A sealed transformer tank has a flat bolted cover. This part is its seat, on top of the walls. Depths run from the front plate's oil face, widths from the middle.

- The front plate carries on upward.
- The walls' inner faces are 470 mm deep and 495 mm to either side.
- The cover is drawn down by 28 M10 studs, on lines 30 and 505 mm deep and 530 mm to either side. Nothing may be undone from below.
- The gasket follows the studs, with eyes 31 mm across.
- Core and coils are lowered through, reaching from 53 to 438 mm deep and 465 mm to either side.
- A hood slides on from the rear. Its inside is 551 mm deep and 576 mm to either side, and its inner angles, which end at 523 and 548 mm, must catch underneath.
- Pressure 69 kPa; outdoor use; 300 a year.

The seat has to be flat, and open enough for the core to pass. A frame laser-cut in one piece from 10 mm S235 plate gives both, with no joint across the gasket's path.

Outside it measures 535 × 1,120 mm. The mouth is 420 × 990 mm, flush with the walls' inner faces at the back and sides. There the frame is 65 mm wide and stands 60 mm outside the tank, so the studs are clear of the walls. Its edge reaches 12 mm over the hood's angles, and leaves 16 mm to the hood's lip.

At the front the frame can only grow inward. The gasket's eyes end about 45 mm from the front plate and the core passes at 53 mm, so this strip is 50 mm wide.

The studs are welded on top, so there is no nut or head to undo from below, and no hole through which oil could leak.

The model, in CadQuery:

```python
"""Tank rim. The cover's studs are welded on its top, so that nothing can be undone from below."""

import cadquery as cq

TANK_D, TANK_W, WALL_T, WALL_R = 475, 1000, 5, 6
RIM_T = 10
RIM_OUT = 60
RIM_LEDGE = 50

opening = (
    cq.Workplane("XY", origin=(RIM_LEDGE, 0, 0))
    .box(TANK_D - WALL_T - RIM_LEDGE, TANK_W - 2 * WALL_T, RIM_T, centered=(False, True, False))
    .edges("|Z")
    .fillet(WALL_R)
)

rim = (
    cq.Workplane("XY")
    .box(TANK_D + RIM_OUT, TANK_W + 2 * RIM_OUT, RIM_T, centered=(False, True, False))
    .cut(opening)
)

result = rim
```
